On a ride-on planter, one upright carries two riders' seats and also takes the thrust of the ram that lifts the planting gear. It stands on the flat top of a 60 mm wide steel tube and ends 252 mm higher under a 60 mm wide cross tube; from its own centre line, each rider's 850 N acts 262 mm to one side and anywhere from 45 mm ahead to 45 mm behind. The ram pushes it rearward with up to 6.8 kN, 85 mm above its foot, through two 6 mm lugs set 26 mm apart on its front face. Rain and mud reach it, riders may sit singly, and the yearly need is 40.

The worst case is one rider aboard, seat back, with the ram at full force. At the foot the ram gives 6,800 N x 85 mm = 578 N m, the rider 38 N m rearward and 223 N m sideways.

In 60 x 60 x 5 mm square tube, with a modulus of about 16,800 mm³, these add up at one corner to some 50 MPa. S235 has ample margin and welds to the tubes above and below. The 60 mm width matches both neighbours, so the walls line up and carry load straight through.

The 5 mm wall is for the lugs more than for the bending. They land on the flat of the face, 11 to 17 mm in from its edges, where a thin wall would dish.

Welding closes both ends, so a 6.5 mm hole at mid-height in one wall lets the hot air out. Left open, it would let in rain, which could stand some 120 mm deep above the foot, with no way out. So the hole is welded shut once the post has cooled, before washing and painting; the program shows the post as cut, with the hole still open. The rest is two square saw cuts, 252 mm apart.

CAD program (CadQuery, mm):

```python
"""Seat post. z = 0 is at mid-height, 126 above the foot; +x points to the machine's rear, so the vent is in the rear wall and the lugs' face is at -x."""

import cadquery as cq

BEAM = 60
REAR_BEAM_Z = 292
REAR_WALL = 5
SEAT_Z = 640


def box_tube(size, wall, length):
    outside = cq.Workplane("XY").box(size, size, length).edges("|Z").fillet(2 * wall)
    inside = cq.Workplane("XY").box(size - 2 * wall, size - 2 * wall, length).edges("|Z").fillet(wall)
    return outside.cut(inside)


SEAT_POST_L = SEAT_Z - 6 - REAR_BEAM_Z - 1.5 * BEAM
length = SEAT_POST_L
wall = REAR_WALL
vent = True  # for the hot air of welding; welded shut once the post has cooled, before washing and painting

beam = box_tube(BEAM, wall, length)
if vent:
    beam = beam.cut(cq.Workplane("YZ").circle(6.5 / 2).extrude(BEAM))

result = beam
```
